In a fume hood, this part joins a wall post to an equipment shelf and to a 12 mm rod that runs along under the shelf's front. Measured from the shelf's front lower edge, the shelf has holes for M4 screws 28 and 42 mm back; the rod's axis lies 12 mm back and 6.3 mm down; the post, 22 mm across, ends 50 mm back with an M6 thread on an axis 28 mm down, and its M6 x 65 screw with an 18 mm washer is reached from the front. The wall anchors can be 2 mm out in any direction along the wall, yet shelf and rod must end up straight; each part carries up to 80 N, and fifty are needed a year.

The awkward demand is a straight shelf on crooked anchors. I make the post's hole 11 mm wide, so the block can shift 2.5 mm each way round the M6 before it is tightened. The 18 mm washer still covers the hole at the end of that shift. Friction then carries the load: a modest 2 kN of preload at 0.15 holds 300 N against 80.

I mill it from 6061 aluminium, 28 x 50 x 40 mm. The 50 fills the space between shelf front and post, and leaves 13 mm of the screw in the post's thread. A groove 12.2 wide and 12.3 deep takes the rod from above and keeps it 0.3 mm below the shelf. An M5 set screw from the front presses the rod against the groove's rear wall, so the rod's place doesn't depend on the groove's width. Two M4 threads, 11 mm deep, hold the shelf. They stop well above the post's hole.

CAD program (build123d, mm):

```python
"""Rod block. The origin is the middle of the front edge that the shelf lies on."""

from build123d import *

CUT = Mode.SUBTRACT
ROD_D = 12
BLOCK_W, BLOCK_D, BLOCK_H = 28, 50, 40
GROOVE_W, GROOVE_DEPTH, GROOVE_BACK = 12.2, 12.3, 18  # the rod lies against the groove's rear wall, clear of the shelf
BLOCK_SCREWS, BLOCK_TAP, BLOCK_DRILL = (28, 42), 11, 15  # from the block's front
POST_DROP = 28
POST_FLOAT = 11
ROD_DROP = GROOVE_DEPTH - ROD_D / 2


def slab(x, y, z):
    """A block between two values on each axis."""
    return Solid.make_box(x[1] - x[0], y[1] - y[0], z[1] - z[0], Plane((x[0], y[0], z[0])))


def both(size):
    return (-size / 2, size / 2)


front = Plane.XZ
with BuildPart() as block:
    add(slab(both(BLOCK_W), (0, BLOCK_D), (-BLOCK_H, 0)))
    add(slab(both(BLOCK_W), (GROOVE_BACK - GROOVE_W, GROOVE_BACK), (-GROOVE_DEPTH, 0)), mode=CUT)
    with Locations(*[(0, y) for y in BLOCK_SCREWS]):
        Hole(4 / 2, BLOCK_TAP)
        Hole(3.3 / 2, BLOCK_DRILL)
    with Locations(front * Pos(0, -POST_DROP)):
        Hole(POST_FLOAT / 2)
    with Locations(front * Pos(0, -ROD_DROP)):
        Hole(5 / 2, GROOVE_BACK - ROD_D / 2)

result = block.part
```
